- Holds a pool robot's top lid shut; opened by lifting a lip with one finger.
- Datum: the pivot axis, y forward, z up, x from the middle.
- Pivot: a 3 mm pin, 72 long, held in two lid lugs about 2.4 thick there, centred at x ±32.1. The lugs' front edges, at y 4.9, stop the latch when shut.
- Catch: a fixed ledge, underside at z -14.5, edge at y 4.5, with a slot 26 wide ahead of it up to y 13.
- Return spring: 5.6 mm outside, stands at y -10, top at z -6 when shut, pushing up with about 6 N.
- Room: a pocket 73 wide, floor at z -12, open above.
- Travel: 12 degrees to open.
- Looks: the lid's four grooves, 3.4 wide at x ±11 and ±32, run on over the latch's top.
- Load: the lid's seal lifts the lid with about 20 N at the catch. The lid must also shut by pushing it down.
- Sun and chlorinated water. 40,000 a year.

The latch must hold 20 N, let go within 12 degrees and snap shut unaided. It is moulded in ASA, which keeps its colour in the sun, and drawn along y so that hook and lip need no slide; two side pins form the pivot holes.

The hook is 24 mm wide on a 2.5 mm leg and reaches 2.2 mm under the ledge. At 12 degrees its tip moves 3.2 mm forward and clears the edge by 1 mm. The ledge's edge bears on it 4.5 mm ahead of the pivot, but the hook's face looks at the pivot, so the lid's pull passes only about 1 mm ahead of it. The 20 N thus turn the latch further shut with about 20 N mm, and the spring adds 60 N mm. Bending in the leg stays under 4 MPa. A ramp below the hook pushes it aside when the lid comes down.

Each lid lug runs between the latch's side wall and an inner cheek, which places the latch sideways. A short tail with a channel sits on the spring. The lip reaches 17 mm ahead of the pivot for the finger.

The model, in CadQuery:

```python
"""Latch, drawn where it stands in the robot: the pivot axis, the brief's datum, lies at y 89, z 286."""

import cadquery as cq

WALL = 2.5
RIB_DRAFT = 0.6
PIN_D = 3
LID_GROOVES = [-32, -11, 11, 32]
LATCH_PIVOT = (89, 286)
LATCH_HALF = 36
POCKET_Z = 274
SPRING_Y = 79
LATCH_LEG = (94, 96.5)
LATCH_LUG = 32.1
HOOK_LAND = 0.5


def across(points, x0, x1):
    """A side profile (y, z), drawn out across the robot."""
    return cq.Workplane("YZ", origin=(x0, 0, 0)).polyline(points).close().extrude(x1 - x0)


def plan(half, y0, y1, z0=250, z1=300, x=0):
    """A block that has its sizes at y0 and narrows toward y1."""
    seat = cq.Plane(origin=(x, y0, (z0 + z1) / 2), xDir=(1, 0, 0), normal=(0, y1 - y0, 0))
    return cq.Workplane(seat).rect(2 * half, z1 - z0).extrude(abs(y1 - y0), taper=RIB_DRAFT)


y, z = LATCH_PIVOT
hook, leg = POCKET_Z - WALL - 0.6, LATCH_LEG

latch = across([(85, 281), (leg[0], 276), (leg[1], 276), (106, 288.3), (106, 290.8), (85, 293.6)], -40, 40)
for corner, radius in (((106, 288.3), 0.6), ((106, 290.8), 1), ((85, 293.6), 0.6)):
    latch = latch.edges(cq.selectors.NearestToPointSelector((0, *corner))).fillet(radius)
latch = latch.intersect(plan(LATCH_HALF, 85, 107))

# each of the lid's lugs lies between a cheek and the side wall
inside = plan(LATCH_HALF - 2.3, 84, leg[0], 250, 291)
for x in (LATCH_LUG - 2.7, 2.7 - LATCH_LUG):
    inside = inside.cut(plan(1.1, leg[0], 84, 240, 300, x))
latch = latch.cut(inside).cut(plan(LATCH_HALF - 2.4, 107, leg[1], 250, 288.4))

# hook
barb = [(leg[0], hook + 0.15), (91.3, hook - 0.5), (91.3, hook - 1.3), (leg[1] - HOOK_LAND, hook - 5)]  # its face looks at the pivot, and its ramp meets the fixed ledge
latch = latch.union(
    across([(leg[0], 277), *barb, (leg[1], hook - 5), (leg[1], 277)], -13, 13).intersect(plan(12, leg[1], 90))
)

# tail, with a channel for the spring
latch = latch.union(
    plan(6, leg[0] + 0.5, SPRING_Y - 3.2, 278.4, 282.6).cut(plan(3.3, SPRING_Y - 4, leg[0], 270, 280))
)

for x in LID_GROOVES:
    latch = latch.cut(across([(84, 293.3), (107, 290.2), (107, 295), (84, 295)], x - 1.7, x + 1.7))

latch = latch.cut(cq.Workplane("YZ", origin=(-40, y, z)).circle((PIN_D + 0.25) / 2).extrude(80))

result = latch
```
